This lower body of a tracked pool robot carries everything: from mid-width, midway between the wheel axes and the tracks' underside (nose to −y), the dry box sits at z 17.5 on 3 mm plates, screwed at (±40, −112) and (±40, −10); the side frames bolt to x ±148 at y ±60, z 30 and 92, and y ±172, z 82; six screws at (±140.5, 20), (±140.5, −90) and (±144, 146) hold the upper body at z 114.5, the four at y 20 and 146 through a 2.5 mm frame that lifts it there to z 117; sensor and charging port screw down at (±30, −191, 91) and (±30, 186, 96.5). Split brushes 76 mm across turn at y ±176.9, z 34, drive shafts in 23.6 mm bosses drop in at y −122.7, z 70.5, and a filter's 155 × 25 mm inlet drops over the 150 × 20 mm suction mouth at y 86. The filter is a canister in a fine filter frame, whose foot at z 21 spans y 28.5 to 131. Non-return flaps under the filter bay's drains and a scraper snap into 3 mm holes in the floor; a 6 mm pin at y 84, z 60 aligns each side frame. Flooded, it hangs nose up at 160 N and must drain; 40,000 a year, in chlorinated water.

So many interfaces in fixed relation call for one piece, and 40,000 a year pay for its mould. I use ABS with 2.5 mm walls. The core forms the tub from above, the cavity forms the brush arches from below, and one slide on each side forms the recess behind the side frame.

The arches have a radius of 40.5 mm, which leaves 2.5 mm around the brushes. A slotted rib in each arch stands between the brush halves and backs their axle. The shaft slots are open at the top and 24.6 mm wide, so the 23.6 mm bosses drop in with 0.5 mm on each side.

Four hollow pilots, 7 mm across and 5 mm high, pass the plates and locate the box; its screws run through them. The mouth has a raised spout with a tapered rim that finds the filter's inlet. Eight slots near the tail drain the filter bay when the robot hangs; six more empty the motor bay. Hanging, that bay's low side is the partition, so the rear pair sits at y 4 and ends at y 12, 2.4 mm short of it. At y −20, evenly spaced with the others, the pair would end 26 mm short and leave water in the bay. Hanging, the upper-body screws carry 160/6 = 27 N of shear each on average.

The part in build123d (millimetres):

```python
"""Chassis."""

import math
from build123d import *

CUT, KEEP = Mode.SUBTRACT, Mode.INTERSECT
SIDES = (1, -1)
FAR = 260  # beyond the whole robot
WALL = 2.5  # housings
SEAM = 0.3  # gap between two covers
DRAFT = 1
BIG, SMALL = 3.5, 2.9
CLEAR = {BIG: 3.9, SMALL: 3.3}
PILOT = {BIG: 2.8, SMALL: 2.3}
BOSS = {BIG: 7.4, SMALL: 6.2}
WHEEL_Y, WHEEL_Z = 155, 60
MODULE, RING_TEETH, PINION_TEETH = 2, 46, 12
MESH = MODULE * (RING_TEETH - PINION_TEETH) / 2
BRUSH_ANGLE, MOTOR_ANGLE = 50, 18  # below and above the wheel's axis
BRUSH_Y = WHEEL_Y + MESH * math.cos(math.radians(BRUSH_ANGLE))
BRUSH_Z = WHEEL_Z - MESH * math.sin(math.radians(BRUSH_ANGLE))
MOTOR_Y = -WHEEL_Y + MESH * math.cos(math.radians(MOTOR_ANGLE))
MOTOR_Z = WHEEL_Z + MESH * math.sin(math.radians(MOTOR_ANGLE))
BUMPER_R, BUMPER_CREASE_Z, BUMPER_CREASE = 58.5, 81, 0.9
CHASSIS_X, CHASSIS_TOP, CHASSIS_LOW = 151, 114.5, 5


def lean(height, angle=DRAFT):
    return abs(height) * math.tan(math.radians(angle))


def polar(r, angle):
    return r * math.cos(math.radians(angle)), r * math.sin(math.radians(angle))


def both(points):
    """Each (x, ...) and its mirror image."""
    return [(s * p[0], *p[1:]) for p in points for s in SIDES]


def whole(half):
    """A symmetric outline from its right half."""
    return [*half, *((-p[0], *p[1:]) for p in half[::-1] if p[0])]


def outline(*runs, r=0):
    """A flat face: corners as tuples, smooth runs as lists (three points give an arc); r rounds all corners."""
    edges, last = [], None
    first = Vector(runs[0][0] if isinstance(runs[0], list) else runs[0])
    for run in (*runs, tuple(first)):
        points = [Vector(p) for p in run] if isinstance(run, list) else [Vector(run)]
        if last is not None and (points[0] - last).length > 1e-6:
            edges.append(Edge.make_line(last, points[0]))
        if len(points) > 1:
            edges.append(Edge.make_three_point_arc(*points) if len(points) == 3 else Edge.make_spline(points))
        last = points[-1]
    face = Face(Wire(edges))
    return face.fillet_2d(r, face.vertices()) if r else face


def rect(x0, x1, y0, y1, r=0):
    return outline((x0, y0), (x1, y0), (x1, y1), (x0, y1), r=r)


def station(axis, at):
    """The sketch plane across an axis; its coordinates are (y, z), (x, z) or (x, y)."""
    return {"x": Plane.YZ.offset(at), "y": Plane.XZ.offset(-at), "z": Plane.XY.offset(at)}[axis]


def along(axis, face, start=-FAR, end=FAR):
    return Solid.extrude(station(axis, start) * face, Vector(*((end - start) * (axis == a) for a in "xyz")))


def blend(axis, *sections, ruled=True):
    """A loft through (place, face) sections."""
    return Solid.make_loft([(station(axis, at) * face).outer_wire() for at, face in sections], ruled)


def block(x0, x1, y0, y1, z0, z1):
    return along("z", rect(x0, x1, y0, y1), z0, z1)


def tapered(x0, x1, y0, y1, start, end, r=0, draft=DRAFT, axis="z"):
    """A rounded block that narrows from start to end (widens, with a negative draft)."""
    d = lean(end - start, draft)
    return blend(axis, (start, rect(x0, x1, y0, y1, r)), (end, rect(x0 + d, x1 - d, y0 + d, y1 - d, r and r - d)))


def pin(at, d, start, end, draft=0, axis="z"):
    """A cylinder of diameter d at start, which narrows toward end by its draft."""
    plane = station(axis, start)
    way = Vector(*(math.copysign(1, end - start) * (axis == a) for a in "xyz"))
    plane = Plane(plane.from_local_coords(at), z_dir=way)
    length = abs(end - start)
    return Solid.make_cone(d / 2, d / 2 - lean(length, draft), length, plane) if draft else Solid.make_cylinder(d / 2, length, plane)


def boss(at, size, face, root, axis="z"):
    """A screw boss, from the face that the screw enters to its root."""
    return pin(at, BOSS[size], face, root, -0.6, axis)


def pilot(at, size, face, bottom, axis="z"):
    """The cored hole of a boss, with its lead-in."""
    way = math.copysign(0.5, bottom - face)
    return pin(at, PILOT[size] + 0.1, face, bottom, 0.5, axis) + pin(at, PILOT[size] + 1, face, face + way, 45, axis)


def bumper_face(t):
    """The chassis from the side, t under its surface: two round ends with a crease in front."""
    r = BUMPER_R - t
    rise = math.degrees(math.asin((BUMPER_CREASE_Z - WHEEL_Z) / BUMPER_R))
    front = lambda angle, more=0: (-WHEEL_Y - polar(r + more, angle)[0], WHEEL_Z + polar(r + more, angle)[1])
    crease = front(rise, BUMPER_CREASE)
    return outline([(WHEEL_Y, WHEEL_Z - r), (WHEEL_Y + r, WHEEL_Z), (WHEEL_Y, WHEEL_Z + r)], [front(90), front(45, -0.6), crease], [crease, front(-10, -0.6), front(-90)])


TOWERS, REAR_POSTS = both([(140.5, 20), (140.5, -90)]), both([(144, 146)])
PORT_Z = 96.5
BEZEL_Z = 77.5
BEZEL_KNEE = 84
BEZEL_X = (21, 24, 19)


def flap_studs(length):
    return [k * (length / 2 - 8) for k in (-1, 0, 1)]


SHELF_Z, SHELF_X, PORT_SHELF_X = 91, 92, 62
BEZEL_Y = -209.5
SENSOR_END = -BRUSH_Y - 4.3
BEZEL_SCREWS, PORT_SCREWS = both([(30, -191)]), both([(30, 186)])
TUB_X, FLOOR_Z = 136.5, 12
FLOOR_TOP = FLOOR_Z + WALL
ARCH_R, ARCH_Y = 40.5, 162  # brush arch and the wall above it
LIP_Z, TAIL_Y, TAIL_LIP_Z = 74, 205.5, 71
BAND_Y = 150
FRAME_X = 148
FRAME_SCREWS = both([(60, 30), (60, 92), (172, 82)])  # (y, z)
FRAME_PIN = (84, WHEEL_Z)
FRAME_PIN_D = 6
PARTITION_Y, DUCT_X = 15, 68
MOUTH, MOUTH_Y, SPOUT_Z = (150, 20), 86, 30  # suction mouth
DRAINS, DRAIN_FLAP = both([(60, 124)]), (64, 24)  # at the lowest corner of the filter bay when the robot hangs from its handle
COWL_VENTS, COWL_VENT = both([*((x, 167.5) for x in (76, 92, 108, 124)), *((x, -167.5) for x in (106, 122))]), (12, 4.6)  # air leaves the brush cowls here
BAY_DRAINS = both([(127, 4), (127, -60), (127, -100)])  # the motor bay empties through these; the first pair lies at the partition, the low side when the robot hangs
SCRAPER_Y, SCRAPER_LONG = 100, 230
BOX_FEET, BOX_PILOT = both([(40, -112), (40, -10)]), (7, 5)  # pilots through the ballast plates into the motor box: diameter and height
STUD_D = 3
SEAL_BOSS = 23.6
SEAL_END = 140.5
JOURNAL_D = 14
BACKING_X, BACKING_T, BACKING_HIGH = range(-90, 91, 30), 1.2, 2  # ribs ahead of and behind the fine filter's foot keep it shut on the canister under suction
SPINE_TOP = 86  # a tall rib keeps the fine filter's middle bar and the partition apart


def tub_face(t, top=FAR):
    """Floor, arches and end walls from the side, t inside their underside."""
    r, wall = ARCH_R + t, ARCH_Y - t
    arc = [(BRUSH_Y - polar(r, a)[0], BRUSH_Z + polar(r, a)[1]) for a in (3, 30, math.degrees(math.acos((BRUSH_Y - wall) / r)))]
    low, high = (arc[0][0] - lean(arc[0][1] - FLOOR_Z), FLOOR_Z + t), (wall + lean(top - arc[2][1], 0.6), top)
    return outline(low, arc, high, (-high[0], top), [(-y, z) for y, z in arc[::-1]], (-low[0], low[1]))


def tub_room():
    """The inside of the tub."""
    x = TUB_X - WALL
    return along("x", tub_face(WALL)) & along("y", outline(*whole([(x - lean(CHASSIS_TOP, 0.6), 0), (x + lean(FAR - CHASSIS_TOP, 0.6), FAR)])))


def shelves(t):
    """The two hollows in the cowls for sensor and port, grown by t; the filter bay's rear wall stays whole."""
    return [tapered(-x - t, x + t, *ys, z - t, 130, draft=-2) for x, ys, z in ((SHELF_X, (-FAR, -140), SHELF_Z), (PORT_SHELF_X, (ARCH_Y + 1 - t, FAR), PORT_Z))]


def brush_room():
    """All that is open from below: under the floor, under the cowls and the two brush windows."""
    x = TUB_X - WALL
    slab = along("y", outline(*whole([(x + 0.3, -40), (x + 0.3 - lean(160, 0.55), 120)])))
    cowls = (along("x", bumper_face(WALL)) & block(-FAR, FAR, -FAR, TAIL_Y - WALL, 0, CHASSIS_TOP - WALL)) - shelves(WALL)
    front = along("y", rect(-FAR, FAR, -40, LIP_Z), -FAR, 0) + block(-FAR, FAR, 0, FAR, -40, TAIL_LIP_Z)
    corners = [along("y", outline((s * 140, LIP_Z + 1), (s * 124, LIP_Z + 1), [(s * 124, LIP_Z), (s * 130.5, LIP_Z - 2.7), (s * 133.3, LIP_Z - 9)], (s * 140, LIP_Z - 9)), -FAR, -200) - along("x", bumper_face(WALL)) for s in SIDES]
    return ((cowls + front) & slab) - along("x", tub_face(0)) - corners


def side_room(s, t=0):
    """The gear case on one side, open outward; grown by t."""
    inner, outer = s * (TUB_X - t), s * FAR
    grow = lean(FAR - TUB_X, 0.6)
    ring = blend("x", (inner, bumper_face(WALL - t)), (outer, bumper_face(WALL - t - grow)))
    limits = blend("x", *((x, rect(-FAR, FAR, CHASSIS_LOW + WALL - t - g, CHASSIS_TOP - WALL + t + g * 0.02)) for x, g in ((inner, 0), (outer, grow))))
    return (ring & limits) + block(*sorted((inner, outer)), -BAND_Y, BAND_Y, -40, 30)


def mouth(t, z0, z1):
    return tapered(-MOUTH[0] / 2 - t, MOUTH[0] / 2 + t, MOUTH_Y - MOUTH[1] / 2 - t, MOUTH_Y + MOUTH[1] / 2 + t, z0, z1, 5 + t)


def backing_rib(x, s, wall, gap, top):
    """A rib from the filter bay's front (s = -1) or rear wall to this gap from the fine filter's frame, with a lead-in above its top."""
    face = [(cage_y(s, gap, z), z) for z in (FLOOR_TOP - 1, top)]
    peak = top + abs(wall - face[1][0])
    return along("x", outline((wall, FLOOR_TOP - 1), *face, (wall, peak))) & tapered(x - BACKING_T / 2, x + BACKING_T / 2, -FAR, FAR, peak, FLOOR_TOP - 1, draft=-0.5)


def scraper_studs():
    return [k * (SCRAPER_LONG - 20) / 4 for k in range(-2, 3)]


FRAME_FACE = FRAME_X + WALL
BOX_WALL = 3
BOX_RIM = 93
BOX_TOP = BOX_RIM + BOX_WALL
CAGE_Y = (25.5, 134)
CAGE_LOW = 18
LEDGE_Z = 190
CAGE_MID = sum(CAGE_Y) / 2
FELT_T = 1
SLEEVE_LOW = CAGE_LOW + 3
STAND_OFF_GAP = 0.8


def cage_y(s, t, z):
    """y of the fine filter frame's front (s = -1) or rear face at this height, t outside it."""
    return CAGE_MID + s * (CAGE_Y[1] - CAGE_MID - lean(LEDGE_Z - z) + t)


with BuildPart() as chassis:
    add(along("x", bumper_face(0), -CHASSIS_X, CHASSIS_X))
    add(block(-FAR, FAR, -FAR, FAR, CHASSIS_LOW, CHASSIS_TOP), mode=KEEP)
    add(tub_room(), mode=CUT)
    add(shelves(0), mode=CUT)
    add(brush_room(), mode=CUT)
    add(along("x", outline((TAIL_Y + 0.4, TAIL_LIP_Z - 1), (FAR, TAIL_LIP_Z - 1), (FAR, 100), (TAIL_Y - 0.2, 100)), 3 - TUB_X, TUB_X - 3), mode=CUT)
    add([side_room(s) for s in SIDES], mode=CUT)
    # A rib in each arch parts the brush halves and backs the axle
    root = BRUSH_Y - ARCH_R - 1.5
    for s in SIDES:
        rib = along("x", outline((s * root, FLOOR_Z + 6), (s * (BRUSH_Y + 9), BRUSH_Z - 8), (s * (BRUSH_Y + 11), 76), (s * (ARCH_Y + 6), 76), (s * 150, 76), (s * root, 50)))
        rib += along("x", outline((s * 160, 75), (s * (BRUSH_Y + 11), 75), (s * (BRUSH_Y + 11.4), 98), (s * 160, 98))) if s > 0 else along("x", outline((-160, 75), (-BRUSH_Y - 3, 75), (-BRUSH_Y - 3, 90), (-160, 90)))
        slot = outline((s * BRUSH_Y - 4.6, 0), [(s * BRUSH_Y - 4.1, BRUSH_Z), (s * BRUSH_Y, BRUSH_Z + 4.1), (s * BRUSH_Y + 4.1, BRUSH_Z)], (s * BRUSH_Y + 4.6, 0))
        add((rib & along("y", outline(*whole([(0.9, 15), (1.65, 100)])))) - along("x", slot) - tub_room() - shelves(0))
    # Partition between motor bay and filter bay, open toward the pump
    wall = along("x", outline((PARTITION_Y - 0.6, FLOOR_TOP - 1), (PARTITION_Y + 2.8, FLOOR_TOP - 1), (PARTITION_Y + 1.9, CHASSIS_TOP), (PARTITION_Y + 0.3, CHASSIS_TOP)), 1 - TUB_X, TUB_X - 1)
    add(wall - along("y", outline(*whole([(DUCT_X + SEAM, BOX_TOP - 0.2), (DUCT_X + SEAM + 0.2, CHASSIS_TOP + 1)])), 0, 30))
    # Ribs that back the fine filter
    front = PARTITION_Y + 1.5
    add([backing_rib(x, s, y, SEAM, SLEEVE_LOW + BACKING_HIGH) for s, y in ((-1, front), (1, root)) for x in BACKING_X])
    add(backing_rib(0, -1, front, FELT_T + STAND_OFF_GAP, SPINE_TOP))
    # Suction mouth with its spout, drain slots, holes for studs and for the motor box
    spout = lambda t: rect(-MOUTH[0] / 2 - t + 0.15, MOUTH[0] / 2 + t - 0.15, MOUTH_Y - MOUTH[1] / 2 - t, MOUTH_Y + MOUTH[1] / 2 + t, 1.6 + t)
    add(blend("z", (FLOOR_TOP - 1, spout(2.45)), (SPOUT_Z - 2, spout(2.2)), (SPOUT_Z, spout(1.1))))  # its lead-in finds the canister's inlet
    add(mouth(0.2, FLOOR_Z - 1, SPOUT_Z + 1), mode=CUT)
    with BuildSketch(Plane.XY.offset(FLOOR_Z)):
        with Locations([(x, y + 3) for x, y in DRAINS]), GridLocations(14, 0, 4, 1):
            RectangleRounded(11, 10, 2)
        with Locations([(x + k, y - DRAIN_FLAP[1] / 2 + 4) for x, y in DRAINS for k in flap_studs(DRAIN_FLAP[0])] + [(x, SCRAPER_Y + 5) for x in scraper_studs()]):
            Circle(STUD_D / 2)
        with Locations(BAY_DRAINS):
            RectangleRounded(5, 16, 2)
    extrude(amount=WALL, mode=CUT)
    add([pin(p, BOX_PILOT[0], FLOOR_TOP - 1, FLOOR_TOP + BOX_PILOT[1] - 0.6, 0.5) + pin(p, BOX_PILOT[0] - 0.1, FLOOR_TOP + BOX_PILOT[1] - 0.6, FLOOR_TOP + BOX_PILOT[1], 35) for p in BOX_FEET])
    add([pin(p, CLEAR[BIG], FLOOR_Z, FLOOR_TOP + BOX_PILOT[1], 0.5) for p in BOX_FEET], mode=CUT)
    # Air vents in the roofs of the cowls
    with BuildSketch(Plane.XY.offset(CHASSIS_TOP - WALL)):
        with Locations(COWL_VENTS):
            RectangleRounded(*COWL_VENT, 2)
    extrude(amount=WALL, mode=CUT)
    # Side walls: bosses and a pin for the side frames, holes for the brush gears, slots for the drive shafts
    for s in SIDES:
        add([boss(p, BIG, s * FRAME_X, s * (TUB_X - 1), "x") for p in FRAME_SCREWS])
        add([pilot(p, BIG, s * FRAME_X, s * (TUB_X - 1), "x") for p in FRAME_SCREWS], mode=CUT)
        add(pin(FRAME_PIN, FRAME_PIN_D, s * (FRAME_FACE + 0.5), s * (TUB_X - 1), -0.5, "x") + pin(FRAME_PIN, FRAME_PIN_D, s * (FRAME_FACE + 0.5), s * (FRAME_FACE + 1.5), 35, "x"))
        add(pin(FRAME_PIN, 2.8, s * (FRAME_FACE + 1.5), s * TUB_X, 0.5, "x"), mode=CUT)
        add([pin((y, BRUSH_Z), JOURNAL_D + 2, s * (TUB_X - 5), s * (TUB_X + 1), axis="x") for y in (BRUSH_Y, -BRUSH_Y)], mode=CUT)
        r = SEAL_BOSS / 2 + 0.5
        slot = outline([(MOTOR_Y - r, MOTOR_Z), (MOTOR_Y, MOTOR_Z - r), (MOTOR_Y + r, MOTOR_Z)], (MOTOR_Y + r + 1, 120), (MOTOR_Y - r - 1, 120))
        add(along("x", slot, s * (TUB_X - 5), s * (SEAL_END + 0.6)) + block(*sorted((s * TUB_X, s * FAR)), MOTOR_Y - 5, MOTOR_Y + 5, 105, 120), mode=CUT)
    add([pin(p, CLEAR[BIG], CHASSIS_TOP - 3, CHASSIS_TOP + 1) for p in TOWERS + REAR_POSTS], mode=CUT)
    # Notch for the bezel; bosses for bezel and port panel
    add(along("y", outline(*whole([(BEZEL_X[0] + 0.3, BEZEL_Z - 0.3), (BEZEL_X[1] + 0.3, BEZEL_KNEE - 2), (BEZEL_X[1] + 0.5, 100)])), -FAR, BEZEL_Y + 10.3) + block(-14, 14, -202, SENSOR_END + SEAM, 80, 100), mode=CUT)
    screws = [(p, SHELF_Z) for p in BEZEL_SCREWS] + [(p, PORT_Z) for p in PORT_SCREWS]
    add([pin(p, BOSS[SMALL], z - 1, z - 10, 1) for p, z in screws])
    add([pilot(p, SMALL, z, z - 8.4) for p, z in screws], mode=CUT)

result = chassis.part
```
